A turning frame must be able to go a full circle and about one degree more at each end, and then stop dead. This loose piece lies between the frame's lug and the fixed base, and lets the lug push it from one side to the other.

Measure from its pivot, which stands 268 mm from the frame's axis. The pivot is a 16 mm shoulder with 16 mm free height over a flat floor. On each side the base has a cheek, 30° from the line to the frame's axis. Its face starts 37 mm from the pivot and ends at 68 mm on the floor, but at 60 mm when 15 mm up, as the base's front slopes back. It lies 14 mm off the piece's middle line in that position. The lug sweeps 60 to 88 mm from the pivot, starting 2 mm above the floor. A wall stands 24 mm behind the pivot.

At the stop, the lug's edge presses with up to 19 kN, about 60 mm out. 600 a year.

The cheeks set the width: 14 mm to each side makes a 28 mm bar. At the stop, the lug presses about 60 mm from the pivot, near the cheek's outer end, which still backs the other flank. The 19 kN therefore goes straight through the bar, which is hardly bent, and the pivot is spared.

The bar reaches 92 mm from the pivot, past the lug's full sweep of 88. It is 15 mm thick, which leaves 1 mm of play under the pivot's head and 13 mm of height against the lug.

Round the 16 mm hole I widen it to a 38 mm eye, for 11 mm of steel on all sides. The eye stays clear of the cheeks and of the wall behind.

The lug meets it on an edge, so I want steel that dents rather than cracks: S355. The outline is laser-cut, and only the pivot hole is drilled and reamed. Then it is tumbled and zinc-plated, with the hole masked.

The part in FreeCAD (millimetres):

```python
"""Stop pin."""

import math
import FreeCAD as App
import Part
from FreeCAD import Vector

STOP_PIN_L = 78
STOP_PIN_W = 28
STOP_PIN_T = 15
PIVOT_D = 16

r = STOP_PIN_W / 2
boss_r = PIVOT_D + 3
neck_x = -math.sqrt(boss_r**2 - r**2)  # where the arm meets the boss

outline = Part.Wire([
    Part.LineSegment(Vector(-STOP_PIN_L, -r, 0), Vector(neck_x, -r, 0)).toShape(),
    Part.Arc(Vector(neck_x, -r, 0), Vector(boss_r, 0, 0), Vector(neck_x, r, 0)).toShape(),
    Part.LineSegment(Vector(neck_x, r, 0), Vector(-STOP_PIN_L, r, 0)).toShape(),
    Part.Arc(Vector(-STOP_PIN_L, r, 0), Vector(-STOP_PIN_L - r, 0, 0), Vector(-STOP_PIN_L, -r, 0)).toShape(),
])
pin = Part.Face(outline).extrude(Vector(0, 0, STOP_PIN_T))

pivot = Part.makeCylinder(PIVOT_D / 2, STOP_PIN_T + 2, Vector(0, 0, -1))
result = pin.cut(pivot)
Part.show(result)
```
